A small indoor robot needs a fixed axle for each drive wheel, bolted to a sheet steel wall. Distances run outward from the wall's outer face, along the axle.

- The wall is 2 mm thick, with an 8.2 mm hole for the axle and a 4.3 mm hole 12 mm above it.
- Inside, an M8 lock nut 9.2 mm high and a washer 3 mm thick hold the axle. It must not turn with the nut.
- The wheel brings two 6000 bearings (10 x 26 x 8). They lie at 5 to 13 mm and 31 to 39 mm, and a shoulder in the hub keeps their outer rings apart.
- The wheel must come off outward once a standard clip is removed.
- The axle must end within the wheel's outer face at 47 mm.
- Worst load: 610 N upward at 35 mm, when the loaded robot lands on one wheel.
- 1000 a year.

The load and the bearing bore settle the section. From 35 mm out, 610 N acts 30 mm beyond the step where the 10 mm journal begins. That is 18.3 N m on 98 mm³, or 187 MPa. Normalised C45 bar of this size yields at 305 MPa or more, so it needs no hardening, and a round stepped part is turned.

A 34 mm flange, 3.5 mm thick, spreads the bending moment over the thin wall. From it a 13 mm shoulder runs to 5 mm and touches only the bearing's inner ring. The journal is 9.99 mm, so the bearings slide on by hand. A groove for an 8 mm clip starts 0.2 mm beyond the outer bearing, and the axle ends at 42.8 mm.

The M8 end reaches 17 mm inward; wall, washer and nut take 14.2 mm of it. A 4 mm reamed hole in the flange, 12 mm off the axis, takes a dowel that enters the wall's second hole and stops the axle turning.

CAD program (build123d, mm):

```python
"""Stub axle. It lies along z, which runs outward; the wall's outer face is at z = 98, and -x is up."""

from build123d import *

UP = (Align.CENTER, Align.CENTER, Align.MIN)
DOWN = (Align.CENTER, Align.CENTER, Align.MAX)
CUT = Mode.SUBTRACT


def rod(plane, places, d, length, mode=Mode.ADD):
    """Cylinders that stand on a plane; a negative length goes into it."""
    with Locations(plane), Locations(*places):
        Cylinder(d / 2, abs(length), align=UP if length > 0 else DOWN, mode=mode)


def outline(plane, points, radius=0):
    with BuildSketch(plane) as sketch:
        Polygon(*points, align=None)
        if radius:
            fillet(sketch.vertices(), radius)
    return sketch.sketch


def turned(profile, mode=Mode.ADD, at=(0, 0)):
    """Revolves a profile of (radius, z) about an upright axis."""
    revolve(outline(Plane((*at, 0), x_dir=(1, 0, 0), z_dir=(0, -1, 0)), profile), Axis((*at, 0), (0, 0, 1)), mode=mode)


def level(z):
    return Plane.XY.offset(z)


WHEEL_X = (121, 145)
DISH_DEEP = 8
BEARING = (10, 26, 8)  # 6000-2Z
BEARING_X = (103, WHEEL_X[1] - DISH_DEEP - BEARING[2])
AXLE_FLANGE = (34, 3.5)
DOWEL, DOWEL_R = (4, 5), 12  # ISO 2338: it keeps the axle from turning with its nut
CLIP_GROOVE = (8, 1.05)  # DIN 6799
PAN_X = 98
JOURNAL, AXLE_THREAD = BEARING[0] / 2 - 0.005, (PAN_X - 17, PAN_X - 1.9)
GROOVE_X = BEARING_X[1] + BEARING[2] + 0.2
AXLE_END = GROOVE_X + CLIP_GROOVE[1] + 2.5
AXLE_PROFILE = [
    (0, AXLE_THREAD[0]), (3.2, AXLE_THREAD[0]), (4, AXLE_THREAD[0] + 0.8), (4, PAN_X), (AXLE_FLANGE[0] / 2, PAN_X),
    (AXLE_FLANGE[0] / 2, PAN_X + AXLE_FLANGE[1]), (6.5, PAN_X + AXLE_FLANGE[1]), (6.5, BEARING_X[0]),
    (JOURNAL, BEARING_X[0]), (JOURNAL, GROOVE_X), (CLIP_GROOVE[0] / 2, GROOVE_X), (CLIP_GROOVE[0] / 2, GROOVE_X + CLIP_GROOVE[1]), (JOURNAL, GROOVE_X + CLIP_GROOVE[1]),
    (JOURNAL, AXLE_END - 0.6), (JOURNAL - 0.6, AXLE_END), (0, AXLE_END)]

with BuildPart() as axle:
    turned(AXLE_PROFILE)
    rod(level(PAN_X), [(-DOWEL_R, 0)], DOWEL[0], AXLE_FLANGE[1], CUT)

result = axle.part
```
